- End stop for the head of a laser cutter, one at each end of its rail. It holds a rubber buffer, 15 mm in diameter and 15 mm long, with an M4 stud 10 mm long.
- It stands on the flat top of an aluminium beam. The buffer's axis must be 32 mm above that face, level with the carriage plate that strikes it.
- From the buffer's seat, going outward: two M4 threads in the beam, 20 mm away and 16 mm apart across it. The next part begins at 36 mm. The rail ends 4 mm inward of the seat.
- Worst hit: 2.35 kg, with the drive's turning parts counted in, at 1,000 mm/s. The buffer yields about 7.5 mm while the drive still pushes with about 94 N on average, half its standstill force, which makes a peak of about 500 N.
- 400 a year.

500 N at 32 mm height tries to fold the stop outward, so this is an angle sized at its bend.

The lever above the foot is 28 mm, which gives 14 N m: about 175 MPa in a section of 30 x 4 mm, below the yield of S235. 3 mm sheet would see over 300 MPa. The screw holes leave only 21 mm of the foot, where a full-speed crash may still bend it.

The upright is 40 mm high, 8 mm above the buffer's axis. The foot is 28 mm long and points away from the rail, within the 36 mm available. That also puts its toe beyond the screws, so a hit presses the toe down and the two M4 screws hold the heel.

The stud passes through a 4.5 mm hole, with 6 mm left behind the sheet for a lock nut. Both ends of the rail take the same piece, turned round. It is laser-cut, bent once and zinc plated.

The model, in build123d:

```python
"""X stop. An angle on the beam that holds a buffer against the edge of the carriage's plate."""

from build123d import *

LEFT = (-1, 0, 0)
DOWN = (0, 0, -1)
UP = (0, 0, 1)
UNDER = (Align.CENTER, Align.CENTER, Align.MAX)
CLEAR = {3: 3.4, 4: 4.5, 5: 5.5, 6: 6.6, 8: 9, 10: 11}
RAIL15 = dict(w=15, h=15, hole=4.5, head=7.5, sink=5.3, screw=4, top=28, gap=4.3, block=(61.4, 34), pattern=(26, 26), deep=5)
CARRIAGE_T = 8
X_STOP_T = 4
X_STOP_W = 30
X_STOP_SCREWS = [(20, -8), (20, 8)]
X_BUFFER_Z = RAIL15["top"] + CARRIAGE_T / 2


def at(point, way=UP, x=None):
    """The place of a piece whose own z points along way."""
    return Plane(point, x_dir=x, z_dir=way).location


def seats(points, way):
    return [at(p, way) for p in points]


def holes(points, face, d, depth):
    """Holes into a face that looks along face."""
    with Locations(*seats(points, face)):
        Cylinder(d / 2, depth, align=UNDER, mode=Mode.SUBTRACT)


def beside(path, gap):
    """The path, moved to its left."""
    lefts = [Vector(a[1] - b[1], b[0] - a[0]).normalized() for a, b in zip(path, path[1:])]
    moved = [Vector(p) + (u + v) * (gap / (1 + u.dot(v))) for p, u, v in zip(path, [lefts[0], *lefts], [*lefts, lefts[-1]])]
    return [(p.X, p.Y) for p in moved]


def folded(path, t):
    """The section of a folded sheet that lies to the left of path; every bend has an inside radius of one thickness."""
    other = beside(path, t)
    with BuildSketch() as section:
        Polygon(*path, *other[::-1], align=None)
        for a, b, c, inner in zip(path, path[1:], path[2:], other[1:]):
            left_turn = (b[0] - a[0]) * (c[1] - b[1]) > (b[1] - a[1]) * (c[0] - b[0])
            for corner, radius in ((b, 2 * t if left_turn else t), (inner, t if left_turn else 2 * t)):
                fillet(section.vertices().sort_by_distance((*corner, 0))[0], radius)
    return section.sketch


t = X_STOP_T
with BuildPart() as stop:
    extrude(Plane.XZ * folded([(0, X_BUFFER_Z + 8), (0, 0), (28, 0)], t), amount=X_STOP_W / 2, both=True)
    holes([(0, 0, X_BUFFER_Z)], LEFT, CLEAR[4], t)
    holes([(x, y, 0) for x, y in X_STOP_SCREWS], DOWN, CLEAR[4], t)

result = stop.part
```
